Staff work a hospital robot from a console plate on the sloping top of its tower shell, which is 380 mm wide at its front edge and 181 mm deep before its front and side edges are rounded to 12 mm; a 5 mm thick face plate stands in front of the shell, just below that edge. From the middle of the edge, across and up the slope, the plate surrounds a touchscreen glass of 217 × 136 mm at (0, 95) and a scanner window of 42 × 50 mm at (152, 128), both 10 mm proud of the shell, and carries 19 mm threaded fittings at (−147, 58) and (152, 38). A 22 mm stop switch sits at (−147, 146), with its lug up the slope, a 50 mm collar and a nut 30 mm over its corners; it allows a panel of 6 mm at most and may be struck with 250 N. Disinfectant is used daily, and 200 are needed a year.

Glass and scanner stand 10 mm proud, so a 10 mm plate brings both flush and leaves no ledge for dirt. I rout it from ABS sheet: flat, with no mould, and easily bonded to a plastic shell. How it stands up to the disinfectant must be tested.

The stop switch does not accept 10 mm. A 38 mm recess from below leaves 4 mm there and clears its nut. The 50 mm collar reaches past the recess, so a blow goes into the full thickness around it. The 22.5 mm hole has a 3.2 mm notch for the lug.

Reader and button get 19.25 mm holes through the full plate. The windows leave 0.5 mm round glass and scanner. These gaps are 10 mm deep and, left open, would hold dirt and disinfectant, so I fill them flush with neutral silicone once both are in.

The plate is 370 mm wide and runs from 4 mm ahead of the shell's edge to 178 mm up the slope, so that it covers most of the face plate's top edge. Its upper rim is rounded to 6 mm for hands and cloths. Near the front, the shell's rounded edges leave a gap of about 2 mm under the plate's sides, and a hollow under its front that is open through a slit of about 0.5 mm above the face plate; these would hold dirt as well, so I fill gap and slit with the same silicone, right round the front corners, once the face plate and the camera hood in its notch are on.

CAD program (build123d, mm):

```python
"""Head top. The black console; its origin is the front edge of the shell's slope."""

import math
from build123d import *

HEAD_HALF = 185
HEAD_T = 10
HEAD_R = 6
HEAD_SPAN = (-4, 178)
SCREEN = (217, 136)
SCREEN_V = 95
STOP_AT, READER_AT, SCANNER_AT, START_AT, SCANNER = (-147, 146), (-147, 58), (152, 128), (152, 38), (42, 50)
STOP_HOLE = 22.5
START_HOLE = 19.25
STOP_NOTCH, STOP_PANEL, STOP_RECESS = 3.2, 4, 38  # IEC 60947-5-1 hole, in a panel of 6 at most
UP = (0, 0, 1)
AFT = (0, 1, 0)
RIGHT = (1, 0, 0)
CUT = Mode.SUBTRACT


def at(x, y, z, way=UP):
    """A place whose z axis points along way."""
    return Location(Plane((x, y, z), x_dir=AFT if abs(way[0]) > 0.9 else RIGHT, z_dir=way))


def raised(places, z):
    return [place * Pos(0, 0, z) for place in places]


def sunk(places, depth):
    """The same places, further along their screws."""
    return raised(places, -depth)


def outline(*points):
    """A closed sketch through (u, v) or (u, v, corner radius)."""
    turns = []
    for k, point in enumerate(points):
        here, r = Vector(point[:2]), point[2] if len(point) > 2 else 0
        a, b = ((Vector(points[i % len(points)][:2]) - here).normalized() for i in (k - 1, k + 1))
        half = math.radians(a.get_angle(b)) / 2
        turns.append((here + a * (r / math.tan(half)), r and here + (a + b).normalized() * (r / math.sin(half) - r), here + b * (r / math.tan(half))))
    with BuildSketch() as sketch:
        with BuildLine():
            for (start, middle, end), following in zip(turns, turns[1:] + turns[:1]):
                if (end - start).length > 1e-6:
                    ThreePointArc(start, middle, end)
                if (following[0] - end).length > 1e-6:
                    Line(end, following[0])
        make_face()
    return sketch.sketch


def rect(u0, u1, v0, v1, r=0, far=None):
    """A rectangle with corner radius r, or with radius far at v1."""
    far = r if far is None else far
    return outline((u0, v0, r), (u1, v0, r), (u1, v1, far), (u0, v1, far))


def window(u, v, wide, high, r=0):
    return rect(u - wide / 2, u + wide / 2, v - high / 2, v + high / 2, r)


def prism(plane, sketches, start, end, mode):
    sketches = sketches if isinstance(sketches, list) else [sketches]
    extrude([plane.offset(start) * face for sketch in sketches for face in sketch.faces()], amount=end - start, dir=plane.z_dir, mode=mode)


def along_z(sketches, z0, z1, mode=Mode.ADD):
    """Extrudes sketches drawn in (x, y)."""
    prism(Plane.XY, sketches, z0, z1, mode)


def pegs(places, d, z0, z1, mode=Mode.ADD):
    """A cylinder from z0 to z1 of each place."""
    with Locations(*sunk(places, -(z0 + z1) / 2)):
        Cylinder(d / 2, z1 - z0, mode=mode)


def holes(places, d, start, end):
    """A hole along each screw, from start to end below its head."""
    pegs(places, d, -end, -start, CUT)


def stop_hole(place, depth):
    """The hole of a 22 mm stop switch, with the notch for its lug."""
    holes([place], STOP_HOLE, 0, depth)
    holes([place * Pos(0, STOP_HOLE / 2, 0)], STOP_NOTCH, 0, depth)


# Neutral silicone fills the gaps round glass and scanner, under the sides and above the face plate; it is left off
with BuildPart() as part:
    along_z(rect(-HEAD_HALF, HEAD_HALF, *HEAD_SPAN, 10, 22), 0, HEAD_T)
    fillet(part.faces().sort_by(Axis.Z)[-1].edges(), HEAD_R)
    along_z([window(0, SCREEN_V, SCREEN[0] + 1, SCREEN[1] + 1, 3), window(*SCANNER_AT, SCANNER[0] + 1, SCANNER[1] + 1, 3)], 0, HEAD_T, CUT)
    stop_hole(at(*STOP_AT, HEAD_T), HEAD_T)
    holes([at(*STOP_AT, HEAD_T)], STOP_RECESS, STOP_PANEL, HEAD_T)
    holes([at(*spot, HEAD_T) for spot in (READER_AT, START_AT)], START_HOLE, 0, HEAD_T)

result = part.part
```
